This block melts the filament in a printer's hot end, at up to 290 °C. There are two hot ends side by side, 31 mm apart, and one design must serve both; we need 300 a year.

Datum: the nozzle's axis, at the point where nozzle and feed tube meet. The nozzle screws in from below and the tube from above, both M6 x 1, and they must seal on each other. The tube has 6 mm of thread, the nozzle 7.5 mm. A heat sink begins 8 mm above the datum.

A ring of plastic air duct surrounds both hot ends, up to the level of the datum. Its inner wall is 24.5 mm in front of the axis and 28.5 mm to the outer side. Leave it at least 7 mm.

Heat comes from a cartridge 6 mm across and 20 mm long, 40 W. A screw-in thermistor, M3 with 3 mm of thread, enters from the outer side. Technicians change both, and hold the block with a spanner while they turn the nozzle.

The block must spread heat quickly and grip a smooth cartridge that has to come out again. Aluminium 6061 conducts well and mills easily.

It measures 20 x 21 x 12 mm, as wide as the cartridge is long. Solid, that is 13.6 g, so 40 W brings it to 290 °C in about 80 s before losses.

The M6 thread runs right through, so nozzle and tube meet at mid-height with 6 mm of thread each. The cartridge's bore crosses 7 mm in front, which leaves a 1 mm wall between bore and thread and a short path for the heat.

A 0.8 mm slit opens the bore to the front. An M3 screw from below draws it shut, so the cartridge is held all round and comes free when the screw is loosened. It needs 20 mm to slide out and the duct leaves about 18 mm beside the block, so the duct comes off first.

Thermistor holes on both sides let one block serve left and right. The upper 6 mm stands above the duct, where a spanner can hold it.

The part in CadQuery (millimetres):

```python
"""Heater block."""

import cadquery as cq

CLEAR = {3: 3.4, 4: 4.5, 5: 5.5, 6: 6.6}
HEATER_SIZE = (20, 21, 12)
HEATER_FRONT = 16
CARTRIDGE = (6, 20)
CARTRIDGE_AT = -7
HEATER_SLIT, HEATER_CLAMP_AT, THERMISTOR_AT, THERMISTOR_DEEP = 0.8, -13, 2, 5.6
SIDES = ("<X", ">X")


def make_heater_block():
    """The origin is its middle on the nozzle's M6 thread. A screw draws the slit shut on the cartridge; the thermistor goes in from either side.
    Its upper half stands above the duct, so that a spanner holds it while the nozzle is changed."""
    wide, deep, high = HEATER_SIZE
    slit = (
        cq.Workplane("XY", origin=(0, -HEATER_FRONT, 0))
        .box(wide, HEATER_FRONT + CARTRIDGE_AT, HEATER_SLIT, centered=(True, False, True))
    )
    part = (
        cq.Workplane("XY", origin=(0, -HEATER_FRONT, 0))
        .box(wide, deep, high, centered=(True, False, True))
        .faces(">Z").workplane(origin=(0, 0, 0)).hole(6)
        .faces(">X").workplane(origin=(0, CARTRIDGE_AT, 0)).hole(CARTRIDGE[0])
        .cut(slit)
        .faces(">Z").workplane(origin=(0, HEATER_CLAMP_AT, 0)).hole(3)
        .faces("<Z").workplane(origin=(0, HEATER_CLAMP_AT, 0)).hole(CLEAR[3], high / 2)
    )
    for side in SIDES:
        part = part.faces(side).workplane(origin=(0, THERMISTOR_AT, 0)).hole(3, THERMISTOR_DEEP)
    return part


result = make_heater_block()
```
